Design the rotating part of a small seawater pump: it moves the water and carries the magnet that drives it. Datum: the chamber's back wall on the pump's axis, Z toward the inlet.

- **Duty:** at least 5 m of head at shut-off, at 3,200 rpm, clockwise seen from the inlet. Seawater up to 45 C.
- **Magnet:** ferrite ring, 31 mm outside, 16 mm bore, Z = -27 to 2, with three 3 mm dimples in each end on an 11.75 mm radius. It slips at 0.33 N m warm and 0.36 N m cold, and must not rub on the cup.
- **Bushing:** graphite, 10 mm outside, Z = -23.5 to 10.5, with two grooves 8.8 mm across at their floor.
- **Thrust washers:** fixed, 12 mm across, with faces at Z = -23.5 and 11. The rear one is 2 mm thick.
- **Room:** chamber 64.8 mm across, cover's wall at Z = 16. The cup behind narrows from 35 to 34.4 mm and ends at Z = -29.
- **Quantity:** 20,000 a year.

Head sets the diameter. At 3,200 rpm a 30 mm radius moves at 10 m/s, and u²/2g gives 5.1 m. Six vanes, 2 mm thick and 10.5 mm high, sweep back from the clockwise rotation. They stand open on a 2.5 mm disc, so the mould parts along the axis without slides. Their tops pass the cover's wall with 1 mm to spare, or 0.5 mm when the impeller has moved forward.

PP-GF30 is moulded round magnet and bushing in one shot, which needs no glue in seawater. Plastic fills the bushing's grooves and the magnet's front dimples. At slip the dimples carry up to 0.36/0.01175 = 31 N between the three of them.

A jacket about 1 mm thick covers the magnet and leaves 0.7 mm of water to the cup. Mould pins hold the magnet by its rear dimples and leave three small holes there, which is acceptable because ferrite does not rust.

The rear washer lies in a recess 13.6 mm across and 5 mm deep, so the bearing sits inside the magnet and adds no length behind it.

The part in OpenSCAD (millimetres):

```openscad
// Impeller. Z = 0 is the disc's back face, 2 mm in front of the chamber's back wall.

$fn = 180;

DRAFT = 0.6;
PLAY = 0.1;
IMPELLER_R = 30;
DISC_T = 2.5;
HUB_R = 7.5;
HUB_H = 8;
VANES = 6;
VANE_T = 2;
VANE_TOP = 13;
VANE_ARC = [[14, 0], [21, 24], [28.7, 46]];  // radius and angle, swept back from clockwise running
STEM_L = 25;
JACKET_T = 1;  // the jacket shuts the magnet in
RECESS_R = 6.8;  // the rear washer lies in the recess
BUSH_D = 10;
BUSH_BORE = 6;
BUSH_PROUD = 0.5;
GROOVE_D = 8.8;  // the impeller's stem keys into the bushing
GROOVE_W = 1.5;
GROOVES = [6, 18];
DRIVEN_D = 31;
DRIVEN_BORE = 16;
DRIVEN_L = 29;
DIMPLES = 3;
DIMPLE_D = 3;
DIMPLE_H = 1;
BUSH_L = STEM_L + HUB_H + 2 * BUSH_PROUD;
EPS = 0.01;

// How far a drafted wall leans over its depth.
function lean(depth, angle = DRAFT) = depth * tan(angle);

function polar(radius, angle) = radius * [cos(angle), sin(angle)];

// Centre of the circle through three points.
function arc_centre(a, b, c) =
    let (d = 2 * (a.x * (b.y - c.y) + b.x * (c.y - a.y) + c.x * (a.y - b.y)))
    [(a * a) * (b.y - c.y) + (b * b) * (c.y - a.y) + (c * c) * (a.y - b.y),
     (a * a) * (c.x - b.x) + (b * b) * (a.x - c.x) + (c * c) * (b.x - a.x)] / d;

// Blunt cones round the driven magnet's end face, rising from foot below it.
module dimples(foot) {
    for (i = [0 : DIMPLES - 1])
        rotate([0, 0, 90 + i * 360 / DIMPLES])
            translate([(DRIVEN_D + DRIVEN_BORE) / 4, 0, -foot])
                cylinder(h = foot + DIMPLE_H,
                         r1 = DIMPLE_D / 2 + lean(foot, 15),
                         r2 = DIMPLE_D / 2 - lean(DIMPLE_H, 15));
}

// Half sections of the inserts
module driven_magnet_section() {
    translate([DRIVEN_BORE / 2, -DRIVEN_L])
        square([(DRIVEN_D - DRIVEN_BORE) / 2, DRIVEN_L]);
}

module bushing_section() {
    difference() {
        translate([BUSH_BORE / 2, 0])
            square([(BUSH_D - BUSH_BORE) / 2, BUSH_L]);
        for (z = GROOVES)
            translate([GROOVE_D / 2, z])
                square([BUSH_D, GROOVE_W]);
    }
}

module body() {
    end = -DRIVEN_L - JACKET_T;
    jacket_r = DRIVEN_D / 2 + JACKET_T;
    rotate_extrude()
        difference() {
            polygon([
                [GROOVE_D / 2, -STEM_L],
                [RECESS_R, -STEM_L],
                [RECESS_R + PLAY, end],
                [jacket_r, end],
                [jacket_r + lean(-end), 0],
                [IMPELLER_R, 0],
                [IMPELLER_R, DISC_T],
                [HUB_R, DISC_T],
                [HUB_R - lean(HUB_H), HUB_H],
                [GROOVE_D / 2, HUB_H]
            ]);
            driven_magnet_section();
            translate([0, -STEM_L - BUSH_PROUD])
                bushing_section();
        }
}

// A drafted vane with round ends, its foot sunk into the disc.
module vane() {
    points = [for (p = VANE_ARC) polar(p[0], p[1])];
    centre = arc_centre(points[0], points[1], points[2]);
    from = points[0] - centre;
    to = points[2] - centre;
    camber_r = norm(from);
    start = atan2(from.y, from.x);
    stop = atan2(to.y, to.x);
    height = VANE_TOP - DISC_T;
    foot = VANE_T / 2 + lean(EPS);
    top = VANE_T / 2 - lean(height);

    translate([centre.x, centre.y, DISC_T]) {
        rotate([0, 0, start])
            rotate_extrude(angle = stop - start)
                polygon([
                    [camber_r - foot, -EPS],
                    [camber_r + foot, -EPS],
                    [camber_r + top, height],
                    [camber_r - top, height]
                ]);
        for (a = [start, stop])
            rotate([0, 0, a])
                translate([camber_r, 0, -EPS])
                    cylinder(h = height + EPS, r1 = foot, r2 = top);
    }
}

difference() {
    union() {
        body();
        // The front dimples key the magnet to the impeller
        mirror([0, 0, 1])
            dimples(EPS);
        for (i = [0 : VANES - 1])
            rotate([0, 0, i * 360 / VANES])
                vane();
    }
    // The rear ones centre it on the mould's pins
    translate([0, 0, -DRIVEN_L])
        dimples(JACKET_T + EPS);
}
```
